In each half of a model loader's hull a lengthwise motor turns a crosswise track shaft through bevel gears, and this housing holds them in grease; one design must serve both sides, and weight is welcome here. From the point where the two axes cross, the hull wall is 16 mm outboard and the machine's middle 17 mm inboard; the inner bearing, 11 mm outside, 6.9 mm over its inner ring and 5 mm wide, ends 14.5 mm inboard; and a carrier for the outer bearing enters through the wall with a 19.96 mm spigot and six M2 screws on a 24 mm circle. The motor's plate bolts on 14 mm ahead with four M2 screws in a 22 mm square, a deck lies 14 mm above with one M2 screw 7 mm ahead, the gears measure 18.5 mm on the shaft and 10.1 mm on the motor, the shaft carries 0.45 N m with peaks of 1.4, and 400 are needed a year.

Bevel gears run well only if the shaft's two bearings are in line and square to the motor. Both seats are therefore bored from the same side in one set-up, in a block milled from brass. Brass cuts cleanly and adds the welcome weight.

The block is 28 × 28 × 32 mm. A 20 mm bore, 25.5 mm deep, centres the carrier and clears the larger gear by 0.7 mm all round. Below it the 11.01 mm seat lets the bearing slide in with the shaft. An 8 mm relief behind it keeps the floor off the turning inner ring.

The motor's gear enters through a 12 mm cross bore, already fixed to its motor. The deck's thread is repeated on the opposite face, so the same piece turned over fits the other side. The block ends 1 mm short of the machine's middle, which leaves 2 mm between the two housings.

The part in OpenSCAD (millimetres):

```openscad
// Gearbox. z runs along the output shaft from the pinion's axis; the motor comes in at -x.

$fn = 96;
eps = 0.01;

SIDES = [-1, 1];
PITCH = 0.4;  // M2
BEARING = [5, 6.9, 11, 5];  // 685: bore, inner ring, outside, width
HULL_IN = 33;
SPROCKET = [37, 43];
DRIVE_Y = 17;
GEARBOX = 28;
MOTOR_PLATE_SCREWS = [for (i = SIDES, j = SIDES) [i * 11, j * 11]];
CARRIER_SCREWS = [for (k = [0:5]) 12 * [cos(30 + 60 * k), sin(30 + 60 * k)]];
GEARBOX_BORE = 20;
SHAFT_START = 2.5;
SHAFT_HOUSING = 11.01;
DECK_SCREW_X = 30;

half = GEARBOX / 2;
face = HULL_IN - DRIVE_Y;
seat = SHAFT_START - DRIVE_Y;

// Directions into the part, for tools that run along +z.
DOWN = [180, 0, 0];
ALONG_X = [0, 90, 0];

// A hole from a face, flat or ending in the drill's point.
module bore(d, depth, point = false) {
    rotate_extrude()
        polygon([
            [0, -eps],
            [d / 2, -eps],
            [d / 2, depth],
            [0, depth + (point ? 0.3 * d : 0)]
        ]);
}

// A blind thread, drilled two pitches deeper.
module tapped(d, depth) {
    bore(d - PITCH, depth + 2 * PITCH, point = true);
    bore(d, depth);
}

difference() {
    linear_extrude(2 * face, center = true)
        offset(r = 1)
            square(GEARBOX - 2, center = true);

    translate([0, 0, face]) rotate(DOWN) bore(GEARBOX_BORE, face - seat - BEARING[3]);
    translate([0, 0, face]) rotate(DOWN) bore(SHAFT_HOUSING, face - seat);
    translate([0, 0, seat]) rotate(DOWN) bore(8, 0.6);
    translate([-half, 0, 0]) rotate(ALONG_X) bore(12, half);

    for (p = CARRIER_SCREWS)
        translate([p[0], p[1], face]) rotate(DOWN) tapped(2, 5.5);
    for (p = MOTOR_PLATE_SCREWS)
        translate([-half, p[0], p[1]]) rotate(ALONG_X) tapped(2, 3.8);
    for (side = SIDES)
        translate([DECK_SCREW_X - SPROCKET[0], side * half, 0])
            rotate([side * 90, 0, 0])
                tapped(2, 3.6);
}
```
